Four reagent bottles, 55 mm across, stand in a row behind the racks of a lab instrument. They need a holder that keeps them from being knocked over or pushed into the moving arm's path.

Datum: middle of the row, on the flat plate that carries it.

- Three separate angle dividers stand in the holder at x = -80, 0 and 80. Each has a foot 14 wide, toward positive x.
- M3 screws go down through the dividers' feet and the holder into nuts in the plate, at x = -71, 9 and 89, y = ±24.
- Room: a wash post's side at x = -166, rack pins at y = -42, the plate's rear edge at y = 38.

A full bottle weighs about 4 N. Spilt solvent has to run out. Wiped with 70% ethanol. Build rate: 400 a year.

An open box with light loads suits folded sheet. I take 5052, 1.52 thick, laser-cut with four walls bent up, then anodised against the solvents.

It is 322 long and 70 deep outside. That leaves 5 mm to the wash post and 3 mm to the plate's rear edge. Each bay is 67 deep, and about 64 mm or more of its floor is flat beside a divider's foot, so a 55 mm bottle stands level. The walls are 33 high; they hold a bottle low down and leave its label and neck free.

The corners aren't welded. The end walls butt against the long ones with a 0.25 gap, and each corner has a relief of 3.5 mm. The relief lets the bends form cleanly and lets spilt liquid drain.

Six 3.4 mm holes in the floor share the dividers' screws, so the holder needs no fasteners of its own.

The part in build123d (millimetres):

```python
"""Bottle holder."""

from collections import namedtuple
from build123d import *

LEFT, RIGHT, FRONT, REAR, DOWN, UP = (Vector(v) for v in ((-1, 0, 0), (1, 0, 0), (0, -1, 0), (0, 1, 0), (0, 0, -1), (0, 0, 1)))
HANGING = (Align.CENTER, Align.CENTER, Align.MAX)
CUT = Mode.SUBTRACT
CLEARANCE = {3: 3.4, 4: 4.5, 5: 5.5}
COUNTERBORE = {3: 6.2, 4: 7.8}
CAP_HEAD = {3: 5.5, 4: 7, 5: 8.5}
SHEET, SEAM = 1.52, 0.25
BASE_W, BASE_D, BASE_H, BASE_T = 584, 536, 40, 2.66
FOOT_H = 12
FOOT_SEAT = 3.4
FEET = [(x, y) for x in (-273, 273) for y in (-220, 220)]
BASE = Pos(BASE_W / 2, BASE_D / 2, FOOT_H + BASE_H)
HOUSING = Pos(BASE_W / 2, 384, 330)
DEPTH = 142
BOTTOM = -126
INSIDE, UPRIGHT_T, LAND = 269, 19, 4
HALF_SPAN = INSIDE - LAND
DECK = BASE.position.Z - HOUSING.position.Z
SLOT_BOTTOM = -33
WEB = 89
WEB_T = 8
TROUGH = -8
SHELF, SHELF_FRONT = -43, 14
BEAM_BOTTOM, BEAM_REAR = SHELF - WEB_T, DEPTH - SHEET
X_AXIS, X_MOTOR_AT, X_BLOCK_T, X_RAIL_AT, X_SENSOR_AT = 54, -210, 12, 38, (-162, 22)
RAIL_SEAT = 0.5
X_SEAT = WEB + RAIL_SEAT
LOOP_Y = 117
CHAIN_AT = 25
BOARD_T = 1.6
DISPLAY_AT = (-230, -55)
DISPLAY_LIFT = 5
DISPLAY_HOLES = [(-28, 15), (28, 15)]
CONTROLLER_AT = (-120, 98)
CONTROLLER_LIFT = 10
CONTROLLER_HOLES = [(x, y) for x in (-75, 75) for y in (-36, 33)]
Z_CLIP_AT = (18, 29)
POWER_CLIP_AT = (90, 112)
Rail = namedtuple("Rail", "name length width height waist pitch hole head sink top gap block_w block_l steel_l along across m deep")
X_RAIL = Rail("15, standard", 450, 15, 15, 11, 60, 4.5, 7.5, 5.3, 28, 4.3, 34, 61.4, 39.4, 26, 26, 4, 5)
Y_RAIL = Rail("miniature 12, long", 350, 12, 8, 10, 25, 3.5, 6, 4.5, 13, 3, 27, 45.4, 32.4, 20, 20, 3, 3.5)
Z_RAIL = Rail("miniature 9, standard", 220, 9, 6.5, 7.4, 20, 3.5, 6, 3.5, 10, 2, 20, 28.9, 18.9, 10, 15, 3, 3)
Motor = namedtuple("Motor", "nema side length pitch lead screw torque amps cogging")  # cogging: N mm that the rotor's magnet holds without current
X_MOTOR = Motor(17, 42.3, 48, 31, 20, 481, 0.55, 2, 26)
Y_MOTOR = Motor(17, 42.3, 34, 31, 20, 394, 0.26, 1.3, 16)
Z_MOTOR = Motor(14, 35.2, 34, 26, 8, 253, 0.18, 0.8, 10)
NUT_PITCH = 16
NUT_FLANGE = 3.5
SENSOR_T = 7
SENSOR_PITCH = 16
SENSOR_LIFT = 5
CHAIN_OUTSIDE = (24, 15)
CHAIN_INSIDE = (15, 10)
CHAIN_R = 28
CHAIN_PITCH = 20
CHAIN_H, CHAIN_WALL = 2 * CHAIN_R + CHAIN_OUTSIDE[1], (CHAIN_OUTSIDE[1] - CHAIN_INSIDE[1]) / 2
Z_TRAVEL = 125
ARM_X, ARM_Y = 220.5, 3
ARM = HOUSING * Pos(ARM_X, ARM_Y, 0)
ARM_L = 384
ARM_H = 61
ARM_WALL = 8
ARM_LEFT = -27.5
ARM_WEB, ARM_ROOM = ARM_LEFT + ARM_WALL, ARM_H / 2 - ARM_WALL
Y_SEAT = ARM_WEB - RAIL_SEAT
FLANGE_LEFT = -45.5
FLANGE_RIGHT = 33
FLANGE_T = 8
CARRIAGE_BACK = X_SEAT - X_RAIL.top - ARM_Y
Y_RAIL_AT = -179
Y_BLOCK_AT = -31.5
Y_SENSOR_AT = (-42, 18.4)
LOOP_ARM_X = -34.5
LOOP_ARM_TOP = TROUGH + CHAIN_H + SHEET
SLIDE = ARM * Pos(0, Y_BLOCK_AT, 0)
SLIDE_BACK, SLIDE_FRONT, SLIDE_H = Y_SEAT + Y_RAIL.top, -30.5, 42
DOVETAIL_ROOT = 16.5
DOVETAIL_HALF = 6
DOVETAIL_H = 3
JAW_FRONT = -22
CLAMP_X = 10
RAISE, LOWER = 30, 5
LOWEST = 80
Z_LEFT = -15
Z_SIDE = 51
Z_L = 389
Z_WALL = 3
Z_BACK = 46
Z_RIGHT, Z_CLAMP = Z_LEFT + Z_SIDE, 81
Z_ARM = SLIDE * Pos(DOVETAIL_ROOT - Z_LEFT, -Z_SIDE / 2, -Z_CLAMP)
Z_PORTS = [(-11, 4), (32, 4), (32, 47)]
Z_SCREW_AT, Z_RAIL_AT, Z_BLOCK_AT = (14.5, 27.5), (-1, 218), 259
TUBE_CLIP_AT = (28, 290)
PLATE_T = 8
MOTOR_PLATE = 328.5
Z_CAP_T = 4
RIB_FRONT = 4
RIB_BACK = 13.5
RIB_BOTTOM = 215
BODY_BOTTOM = 235
PIN_D = 4
PIN_PARK = (-8, 22)
MOUNT_FRONT = -9
Z_FOOT_T = 5
GUIDE_T = 4
TRAY = BASE * Pos(76, -94, 0)
STUD_SHOULDER = 4
LOCATOR_T = 2.28
LOCATOR_Z = SHEET + STUD_SHOULDER
LOCATOR_TOP = LOCATOR_Z + LOCATOR_T
BOTTLE_AT = (-13, 131)
BOTTLE_BAY = 80
BOTTLE_D = 70
BOTTLE_H = 33
DIVIDERS = [BOTTLE_AT[0] + k * BOTTLE_BAY for k in (-1, 0, 1)]
RINSE_AT = (-188, 123)
POST_PITCH = 17.5
DRAIN_AT = (RINSE_AT[0], RINSE_AT[1] + POST_PITCH)


def square(a, b):
    return [(u, v) for u in (-a / 2, a / 2) for v in (-b / 2, b / 2)]


def row(rail):
    count = int((rail.length - 10) // rail.pitch) + 1
    return [(k - (count - 1) / 2) * rail.pitch for k in range(count)]


Screws = namedtuple("Screws", "frame kind m length grip way points")
CAP, BUTTON, SUNK = "ISO4762", "ISO7380", "ISO10642"
BEAM_PORTS = [(22, -47), (73, -47), (WEB + WEB_T / 2, -24), (WEB + WEB_T / 2, 30)]
NUT_HOLES, SENSOR_HOLES = (-NUT_PITCH / 2, NUT_PITCH / 2), (-SENSOR_PITCH / 2, SENSOR_PITCH / 2)
PLATE_LEVELS = (RIB_BOTTOM - Z_TRAVEL - PLATE_T / 2, MOTOR_PLATE + PLATE_T / 2)
HEIGHT_STOPS = [(Z_LEFT - DOVETAIL_H, Z_SIDE / 2, Z_CLAMP + s * (SLIDE_H / 2 + CAP_HEAD[4] / 2 + way)) for s, way in ((-1, RAISE), (1, LOWER), (1, LOWEST))]
CHAIN_HOLES = (-15.3, 15.3)
CLIP_T, CLIP_REACH = 2.4, 11
SCREWS = {
    "Foot screw": Screws(BASE, CAP, 5, 12, FOOT_SEAT, DOWN, [(x, y, -BASE_H) for x, y in FEET]),
    "Upright screw": Screws(HOUSING, CAP, 5, 16, BASE_T, DOWN, [(s * (INSIDE + UPRIGHT_T / 2), y, DECK) for s in (-1, 1) for y in (4, 66, 128)]),
    "Left beam screw": Screws(HOUSING, SUNK, 4, 35, UPRIGHT_T + LAND, LEFT, [(-HALF_SPAN, y, z) for y, z in BEAM_PORTS]),
    "Right beam screw": Screws(HOUSING, SUNK, 4, 35, UPRIGHT_T + LAND, RIGHT, [(HALF_SPAN, y, z) for y, z in BEAM_PORTS]),
    "X rail screw": Screws(HOUSING, CAP, 4, 16, X_RAIL.height - X_RAIL.sink, FRONT, [(X_RAIL_AT + x, X_SEAT, 0) for x in row(X_RAIL)]),
    "X sensor screw": Screws(HOUSING, CAP, 3, 16, SENSOR_LIFT + SENSOR_T, FRONT, [(X_SENSOR_AT[0] + x, WEB, X_SENSOR_AT[1]) for x in SENSOR_HOLES]),
    "Motor block screw": Screws(HOUSING, CAP, 4, 16, WEB_T, DOWN, [(X_MOTOR_AT + X_BLOCK_T / 2, X_AXIS + y, SHELF) for y in (-14, 14)]),
    "X motor screw": Screws(HOUSING, CAP, 3, 12, 8, RIGHT, [(X_MOTOR_AT, X_AXIS + y, z) for y, z in square(X_MOTOR.pitch, X_MOTOR.pitch)]),
    "Upper cover screw": Screws(HOUSING, BUTTON, 4, 6, SHEET, REAR, [(x, BEAM_REAR, Z_CLIP_AT[1]) for x in (-240, -100, 130, 240)]),
    "Z clip screw": Screws(HOUSING, BUTTON, 4, 8, SHEET + CLIP_T, REAR, [(Z_CLIP_AT[0] - CLIP_REACH, BEAM_REAR, Z_CLIP_AT[1])]),
    "Panel screw": Screws(HOUSING, BUTTON, 4, 6, SHEET, REAR, [(x, BEAM_REAR, z) for x in (-240, 240) for z in (4, -38)]),
    "Lower cover screw": Screws(HOUSING, BUTTON, 3, 6, SHEET, DOWN, [(x, DEPTH - 13, BOTTOM + SHEET) for x in (-240, 0, 240)]),
    "Ledge screw": Screws(HOUSING, BUTTON, 3, 6, SHEET, UP, [(x, SHELF_FRONT + WEB_T / 2, SLOT_BOTTOM - SHEET) for x in (-120, 0, 120)]),
    "Fixed chain screw": Screws(HOUSING, CAP, 3, 6, CHAIN_WALL, UP, [(CHAIN_AT - CHAIN_PITCH / 2, LOOP_Y + y, TROUGH) for y in CHAIN_HOLES]),
    "Power clip screw": Screws(HOUSING, BUTTON, 4, 8, CLIP_T, DOWN, [(POWER_CLIP_AT[0], POWER_CLIP_AT[1] + CLIP_REACH, BEAM_BOTTOM)]),
    "Controller screw": Screws(HOUSING, CAP, 3, 6, BOARD_T, DOWN, [(CONTROLLER_AT[0] - x, CONTROLLER_AT[1] + y, BEAM_BOTTOM - CONTROLLER_LIFT) for x, y in CONTROLLER_HOLES]),
    "Display screw": Screws(HOUSING, BUTTON, 3, 5, BOARD_T, FRONT, [(DISPLAY_AT[0] + x, SHELF_FRONT - DISPLAY_LIFT, DISPLAY_AT[1] + z) for x, z in DISPLAY_HOLES]),
    "X block screw": Screws(ARM, CAP, 4, 12, 7.5, FRONT, [(x, CARRIAGE_BACK, z) for x, z in square(X_RAIL.along, X_RAIL.across)]),
    "X nut screw": Screws(ARM, CAP, 3, 10, NUT_FLANGE, LEFT, [(FLANGE_LEFT, X_AXIS - ARM_Y, z) for z in NUT_HOLES]),
    "Loop arm screw": Screws(ARM, BUTTON, 3, 8, SHEET, UP, [(LOOP_ARM_X, y, ARM_H / 2) for y in (22, 34)]),
    "Moving chain screw": Screws(ARM, CAP, 3, 6, CHAIN_WALL, DOWN, [(LOOP_ARM_X, LOOP_Y - ARM_Y + y, LOOP_ARM_TOP - SHEET) for y in CHAIN_HOLES]),
    "Flange screw": Screws(ARM, CAP, 4, 12, 3.8, FRONT, [(x, FLANGE_T, z) for x in (FLANGE_LEFT + 9, FLANGE_RIGHT - 5.5) for z in (-25, 25)]),
    "Y motor screw": Screws(ARM, CAP, 3, 8, 4, FRONT, [(x, FLANGE_T, z) for x, z in square(Y_MOTOR.pitch, Y_MOTOR.pitch)]),
    "Arm screw": Screws(ARM, CAP, 4, 20, FLANGE_T, REAR, [(x, 0, s * (ARM_H - ARM_WALL) / 2) for x in (-17, 3.5) for s in (-1, 1)]),
    "Y rail screw": Screws(ARM, CAP, 3, 8, Y_RAIL.height - Y_RAIL.sink, RIGHT, [(Y_SEAT, Y_RAIL_AT + y, 0) for y in row(Y_RAIL)]),
    "Y sensor screw": Screws(ARM, CAP, 3, 10, SENSOR_T, RIGHT, [(ARM_WEB, Y_SENSOR_AT[0] + y, Y_SENSOR_AT[1]) for y in SENSOR_HOLES]),
    "End cap screw": Screws(ARM, SUNK, 3, 16, ARM_WALL, DOWN, [(-1, y - ARM_L, -ARM_ROOM) for y in (10, 21)]),
    "Y block screw": Screws(SLIDE, CAP, 3, 8, 5, RIGHT, [(SLIDE_BACK, y, z) for y, z in square(Y_RAIL.along, Y_RAIL.across)]),
    "Y nut screw": Screws(SLIDE, CAP, 3, 10, NUT_FLANGE, FRONT, [(0, SLIDE_FRONT, z) for z in NUT_HOLES]),
    "Clamp screw": Screws(SLIDE, CAP, 4, 25, -DOVETAIL_HALF - JAW_FRONT, FRONT, [(CLAMP_X, -DOVETAIL_HALF, 0)]),
    # These two keep the loosened Z arm from sliding out of its clamp
    "Height stop screw": Screws(Z_ARM, CAP, 4, 6, 0, LEFT, HEIGHT_STOPS[:2]),
    "Z rail screw": Screws(Z_ARM, CAP, 3, 8, Z_RAIL.height - Z_RAIL.sink, FRONT, [(Z_RAIL_AT[0], Z_BACK, Z_RAIL_AT[1] + z) for z in row(Z_RAIL)]),
    "Z block screw": Screws(Z_ARM, CAP, 3, 25, Z_BACK - Z_RAIL.top - RIB_BACK, FRONT, [(Z_RAIL_AT[0] + x, Z_BACK - Z_RAIL.top, Z_BLOCK_AT + z) for x, z in square(Z_RAIL.across, Z_RAIL.along)]),
    "Z nut screw": Screws(Z_ARM, CAP, 3, 10, NUT_FLANGE, DOWN, [(Z_SCREW_AT[0] + x, Z_SCREW_AT[1], BODY_BOTTOM) for x in NUT_HOLES]),
    "Z motor screw": Screws(Z_ARM, CAP, 3, 8, 4.5, DOWN, [(Z_SCREW_AT[0] + x, Z_SCREW_AT[1] + y, MOTOR_PLATE + PLATE_T) for x, y in square(Z_MOTOR.pitch, Z_MOTOR.pitch)]),
    "Plate side screw": Screws(Z_ARM, SUNK, 3, 8, Z_WALL, RIGHT, [(Z_RIGHT - Z_WALL, Z_SCREW_AT[1] + y, z) for z in PLATE_LEVELS for y in (-7, 7)]),
    "Plate rear screw": Screws(Z_ARM, SUNK, 3, 10, Z_SIDE - Z_BACK, REAR, [(-5, Z_BACK, z) for z in PLATE_LEVELS]),
    "Stop pin": Screws(Z_ARM, CAP, PIN_D, 50, 0, UP, [(*PIN_PARK, Z_L + Z_CAP_T)]),
    "Tube clip screw": Screws(Z_ARM, BUTTON, 3, 6, CLIP_T, RIGHT, [(Z_RIGHT, TUBE_CLIP_AT[0], TUBE_CLIP_AT[1] - CLIP_REACH)]),
    "Z cap screw": Screws(Z_ARM, SUNK, 3, 10, Z_CAP_T, UP, [(x, y, Z_L) for x, y in Z_PORTS]),
    "Z foot screw": Screws(Z_ARM, SUNK, 3, 12, Z_FOOT_T, DOWN, [(x, y, 0) for x, y in Z_PORTS]),
    "Guide foot screw": Screws(Z_ARM, SUNK, 3, 8, GUIDE_T, DOWN, [(x, y, -Z_FOOT_T) for x, y in ((-11, -7), (10, -21), (16, -4.5), (31, -4.5))]),
    "Mount screw": Screws(Z_ARM, CAP, 3, 16, 9.5, FRONT, [(0, RIB_FRONT, z) for z in (247, 270)]),
    "Holder screw": Screws(Z_ARM, CAP, 4, 30, 21.5, DOWN, [(0, MOUNT_FRONT / 2, RIB_BOTTOM)]),
    "Divider screw": Screws(TRAY, BUTTON, 3, 8, 2 * SHEET, UP, [(x + 9, BOTTLE_AT[1] + y, LOCATOR_TOP) for x in DIVIDERS for y in (-24, 24)]),
    "Post screw": Screws(TRAY, BUTTON, 5, 25, LOCATOR_T, DOWN, [(x, y, LOCATOR_TOP) for x, y in (RINSE_AT, DRAIN_AT)]),
}


def block(x, y, z, mode=Mode.ADD):
    with Locations((min(x), min(y), min(z))):
        Box(*(abs(b - a) for a, b in (x, y, z)), align=Align.MIN, mode=mode)


def drill(way, points, d, depth):
    """Holes into a face that looks along way."""
    with Locations(*[Plane(p, z_dir=way) for p in points]):
        Cylinder(d / 2, depth, align=HANGING, mode=CUT)


def seats(name, lift=0, frame=None):
    """A set of screws' points, moved toward the heads, in their own frame or another."""
    s = SCREWS[name]
    shift = s.frame.position - (frame or s.frame).position
    return [Vector(p) + shift + s.way * lift for p in s.points]


def clear(name, sink=0, frame=None):
    """Clearance holes, countersunk or counterbored for the heads."""
    s = SCREWS[name]
    drill(s.way, seats(name, s.grip, frame), CLEARANCE[s.m], s.grip)
    if sink:
        drill(s.way, seats(name, s.grip + sink, frame), COUNTERBORE[s.m], sink)
    if s.kind == SUNK:
        with Locations(*[Plane(p, z_dir=s.way) for p in seats(name, s.grip, frame)]):
            Cone(0, 1.12 * s.m, 1.12 * s.m, align=HANGING, mode=CUT)


def relief(t):
    return 2 * t + 0.5


def tray(w, d, h, t, welded=False):
    """A floor on z = 0 with four walls folded up; the corners are relieved, and butt with a seam or stand open for a weld."""
    with BuildPart() as part:
        for inset, mode in ((0, Mode.ADD), (t, CUT)):
            with BuildPart(mode=mode) as box:
                block((inset - w / 2, w / 2 - inset), (inset - d / 2, d / 2 - inset), (inset, h))
                fillet(box.edges().group_by(Axis.Z)[0], 2 * t - inset)
        for x, y in square(2, 2):
            block((x * w / 2, x * (w / 2 - relief(t))), (y * d / 2, y * (d / 2 - relief(t))), (0, relief(t)), CUT)
            block((x * w / 2, x * (w / 2 - t - SEAM * welded)), (y * (d / 2 - t * (not welded)), y * (d / 2 - t - SEAM)), (0, h), CUT)
    return part.part


with BuildPart() as holder:
    add(tray(4 * BOTTLE_BAY + 2, BOTTLE_D, BOTTLE_H, SHEET))
    clear("Divider screw", frame=TRAY * Pos(*BOTTLE_AT, LOCATOR_TOP))

result = holder.part
```
